Under the spinning wafer of a benchtop coater sits a fixed bowl. It parts the wet space from the electrics below, also while the loose liner is out for washing.

Heights count from the top plate's upper face, positions from the spindle axis.
- Plate: 4 mm thick, bore 252, six 4.5 mm holes on a 265 circle.
- Six M4 weld studs go through these holes and take nuts from below.
- Sponge gasket on it, 278 outside, squeezed to 3 mm. It pushes up with 80 kPa, about 840 N in all.
- The lid's gasket, 256 to 266 in diameter, lands on top. The lid's window shows 248.
- The liner stands on the floor at −124. Its foot is 227 across, its rim 247 across and 112 above the floor.
- A raised neck, with a foot 96 across, closes the centre round the spindle.
- A 25 mm drain tube leaves 95 behind the axis.

Photoresist, PGMEA, isopropanol and ethanol wet it. We build 150 a year, and the whole machine has €5,000 for tooling.

This is a deep round vessel that must stay tight in solvent. A moulded plastic bowl would need a mould that uses up the tooling money, so it is spun from 0.8 mm 304 and polished. Neck and drain tube can then be welded in.

The inside diameter is 248, the same as the window, so the wall takes nothing from the view. Outside it measures 249.6 and drops through the plate's bore with 1.2 mm all round.

The flange reaches out to 278, over the whole gasket, and gives the lid's gasket a flat seat. The sponge pushes it up; held down at the plate's six holes, it takes 840 / 6 = 140 N at each. For that the six studs are welded under the flange, on the 265 circle, so that nothing pierces it or stands up under the lid's gasket. Like neck and drain tube they are parts of their own, and not in the program below. A thin M4 nut, 2.2 mm high, is first run up each stud to its 0.8 mm foot. Together they fill the 3 mm between flange and plate, so the nuts below can be tightened without crushing the sponge.

The floor is flat out to 238, so the liner's foot stands level inside the 5 mm corner. An 84 mm hole in the centre lies under the neck's foot, and a 25 mm hole takes the drain tube.

CAD program (build123d, mm):

```python
"""Bowl. Spun; it stays in the machine, and parts the wet side from the electrics also while the liner is out.

z = 0 is the upper face of its floor, the gutter, 124 below the top plate's upper face. TOP_Z, RIM_Z and GUTTER_Z count from the bench.
"""

from build123d import *

TOP_Z = 319
BOWL_T = 0.8
BOWL_FLANGE_D = 278
BOWL_GASKET_FITTED = 3
RIM_Z = TOP_Z + BOWL_GASKET_FITTED + BOWL_T
MOUTH_R = 124
GUTTER_Z = 195
CONE_R = 46
DRAIN_Y = 95
SPIGOT_D = 25
UP = (Align.CENTER, Align.CENTER, Align.MIN)
DOWN = (Align.CENTER, Align.CENTER, Align.MAX)


def outline(points, plane=Plane.XZ):
    """A closed sketch; a corner (u, v, r) is rounded by r, or chamfered if r is negative."""
    with BuildSketch(plane) as sketch:
        with BuildLine():
            Polyline(*[p[:2] for p in points], close=True)
        make_face()
        for u, v, r in (p for p in points if len(p) == 3):
            corner = sketch.vertices().sort_by_distance((u, v, 0))[0]
            if r > 0:
                fillet(corner, r)
            else:
                chamfer(corner, -r)
    return sketch.sketch


def sheet_section(points, thickness, plane=Plane.XZ):
    """The section of a sheet that lies on the left of a line; a corner (u, v, r) is bent with that inside radius."""
    spots = [Vector(*p[:2]) for p in points]
    ways = [(b - a).normalized() for a, b in zip(spots, spots[1:])]
    near, far = [], []
    for p, spot, before, after in zip(points, spots, ways[:1] + ways, ways + ways[-1:]):
        across = spot + Vector(0, 0, 1).cross(before + after) * (thickness / (1 + before.dot(after)))
        left = before.cross(after).Z > 0
        near.append((spot.X, spot.Y, *[r + thickness * left for r in p[2:]]))
        far.append((across.X, across.Y, *[r + thickness * (not left) for r in p[2:]]))
    return outline(near + far[::-1], plane)


def holes(plane, points, diameter, depth):
    """Holes from a plane: along its normal, or against it if the depth is negative."""
    with Locations(plane), Locations(*points):
        Cylinder(diameter / 2, abs(depth), align=UP if depth > 0 else DOWN, mode=Mode.SUBTRACT)


BOWL_PROFILE = [  # the inside, from the centre hole to the flange; heights above the gutter
    (CONE_R - 4, 0), (MOUTH_R, 0, 5), (MOUTH_R, RIM_Z - GUTTER_Z, 2), (BOWL_FLANGE_D / 2, RIM_Z - GUTTER_Z),
]

with BuildPart() as part:
    revolve(sheet_section(BOWL_PROFILE[::-1], BOWL_T), Axis.Z)
    holes(Plane.XY, [(0, DRAIN_Y)], SPIGOT_D, -BOWL_T)

result = part.part
```
